Two chain idlers share one fixed pin at the foot of a pallet hoist, and something must hold them apart. The pin is 25 mm in diameter. Each idler has an inner ring 24 mm wide and 34 mm across, and the idlers' middles must stand 47 mm apart. The idlers turn; the rings and your part don't. Beyond the 34 mm ring the turning hub begins, set back 3 mm from the ring's face. A nut clamps the rings and your part along the pin with up to 50 kN. The hall is damp, but the place is enclosed and the chain is oiled. We need 12 a year.

The length follows from the idlers: 47 - 24 = 23 mm from face to face. Both ends must be square, since they align the inner rings.

I make the outside 34 mm, the same as the rings. That gives them full support and stays off the turning hubs. The bore is 25.5 mm, so the spacer slides over the pin with 0.25 mm all round; the pin needn't locate it.

A 0.5 mm chamfer on the outer edges leaves a contact face from 25.5 to 33 mm, or 345 mm². Under 50 kN that is 145 MPa, which C45 bears without yielding. The part is faced, drilled and bored from bright bar, whose outside stays as bought. For a dozen a year that takes one simple lathe job. Oil from the chain protects it, so it gets no coating.

CAD program (OpenSCAD, mm):

```openscad
// Idler spacer.

$fn = 96;

SLEEVE_CHAMFER = 0.5;
NEAR_CHAIN_X = 853;
CROSS_CHAIN_X = 900;
IDLER_BORE = 25;
IDLER_W = 24;
IDLER_SPACER = [34, IDLER_BORE + 0.5];

module sleeve(outside, bore, length) {
    rotate_extrude()
        polygon([
            [bore / 2, 0],
            [outside / 2 - SLEEVE_CHAMFER, 0],
            [outside / 2, SLEEVE_CHAMFER],
            [outside / 2, length - SLEEVE_CHAMFER],
            [outside / 2 - SLEEVE_CHAMFER, length],
            [bore / 2, length]
        ]);
}

sleeve(IDLER_SPACER[0], IDLER_SPACER[1], CROSS_CHAIN_X - NEAR_CHAIN_X - IDLER_W);
```
